- Hinge pin that also sets a joint's friction; two per machine, 600 a year.
- It passes through a channel link 33 mm wide outside with 2 mm walls, and a 26 mm knuckle with a 6 mm reamed hole centred between them. Plastic bushes of 6 mm bore line both walls, and their flanges lie in the 1.5 mm gaps beside the knuckle. The far bush slides in its wall, and its flange stands 0.3 mm off that wall, so that the springs press it on the knuckle.
- Datum: the link's outer face on the entry side. On the far side, from 33 mm on, lie in turn: a bush end standing 0.4 mm proud, a 0.5 mm shim, and four disc springs 12.5 × 6.2 mm.
- The springs must sit at 0.65 mm each, where they press with 240 N, whoever does the assembly.
- A 9 mm washer and an M3 screw, set with thread lock, close the stack.
- Load across the pin: 500 N, shared by both walls. Slow swinging through 75°.

The friction must not depend on how hard someone tightens a screw, so the pin's length sets it. From under the head to the end is 33 + 0.4 + 0.5 + 4 × 0.65 = 36.5 mm. The washer clamps solid against the pin's end, and the springs are then at their fitted height.

The shank is 5.95 mm, a running fit in the bushes. Each wall loads it with 250 N, about 2.5 mm from the knuckle's face. On the far side the threaded hole leaves a section modulus of 19.3 mm³: 250 × 2.5 / 19.3 = 32 MPa, so plain free-cutting steel is enough and needs no hardening.

A 12 mm head, 2 mm thick, bears on the link round the 9 mm bush hole. Its outer edge is bevelled. The far end has an M3 thread 9 mm deep and a 0.3 mm chamfer that leads it through the bushes. It is turned from bar, slotted, tapped and blackened.

A plain round head would give no hold while the M3 screw is tightened. Friction under the head and at the springs keeps the pin from turning only up to 240 × 0.15 × (5.25 + 3.1) = 300 N mm, or 0.3 N m, and the screw takes about 1 N m. So a slot, 1.2 mm wide and 1 mm deep, runs across the head, and a 1 × 5.5 mm screwdriver in it holds the pin.

The model, in FreeCAD:

```python
"""Tie pin."""

import FreeCAD as App
import Part
from FreeCAD import Vector

TIE_W = 33
PIN_D, PIN_PLAY, PIN_HEAD, PIN_HEAD_T, PIN_THREAD = 6, 0.05, 12, 2, 9
PIN_SLOT_W, PIN_SLOT_H = 1.2, 1  # for a 1 x 5.5 screwdriver, which holds the pin while its screw is tightened
SLEEVE_PROUD = 0.4
PIN_DISC = (12.5, 6.2, 0.5, 0.65, 4)  # disc springs: outside, inside, thickness, fitted height, how many in series; free 0.85 each, 240 N after 0.8 of travel in all
SHIM_T = 0.5
PIN_OUT = SLEEVE_PROUD + SHIM_T + PIN_DISC[3] * PIN_DISC[4]
PITCH = {2.5: 0.45, 3: 0.5, 4: 0.7, 5: 0.8, 6: 1, 8: 1.25, 16: 2}
TAP_DRILL = {2.5: 2.05, 3: 2.5, 4: 3.3, 5: 4.2, 6: 5, 8: 6.8, 16: 14}
LEAD_IN, DRILL_POINT = 0.3, 0.3  # chamfer of a bore; height of a 118 degree point, in diameters
Z = Vector(0, 0, 1)


def turned(*corners):
    """Revolves the half section (radius, z) about Z."""
    points = [Vector(r, 0, z) for r, z in corners]
    face = Part.Face(Part.makePolygon(points + points[:1]))
    return face.revolve(Vector(0, 0, 0), Z, 360)


def tapped_bore(d, depth, top):
    """A blind tapped hole with a lead-in, down from z = top."""
    r, core = d / 2, TAP_DRILL[d] / 2
    deep = depth + 2 * PITCH[d]  # how far the drill's full diameter goes
    return turned(
        (0, top),
        (r + LEAD_IN, top),
        (r, top - LEAD_IN),
        (r, top - depth),
        (core, top - depth),
        (core, top - deep),
        (0, top - deep - 2 * core * DRILL_POINT),
    )


def link_pin_section(width):
    """The head's underside is z = 0; the end stands out of the link by the bush's proud end, the shim and the fitted springs."""
    r, end = (PIN_D - PIN_PLAY) / 2, width + PIN_OUT
    return [(0, -PIN_HEAD_T), (PIN_HEAD / 2 - 0.8, -PIN_HEAD_T), (PIN_HEAD / 2, 0.8 - PIN_HEAD_T), (PIN_HEAD / 2, 0), (r, 0), (r, end - 0.3), (r - 0.3, end), (0, end)]


width = TIE_W

pin = turned(*link_pin_section(width))
pin = pin.cut(tapped_bore(3, PIN_THREAD, width + PIN_OUT))

# the slot, right across the head
slot = Part.makeBox(
    2 * PIN_HEAD, PIN_SLOT_W, 2 * PIN_SLOT_H,
    Vector(-PIN_HEAD, -PIN_SLOT_W / 2, -PIN_HEAD_T - PIN_SLOT_H),
)
pin = pin.cut(slot)

result = pin
Part.show(result)
```
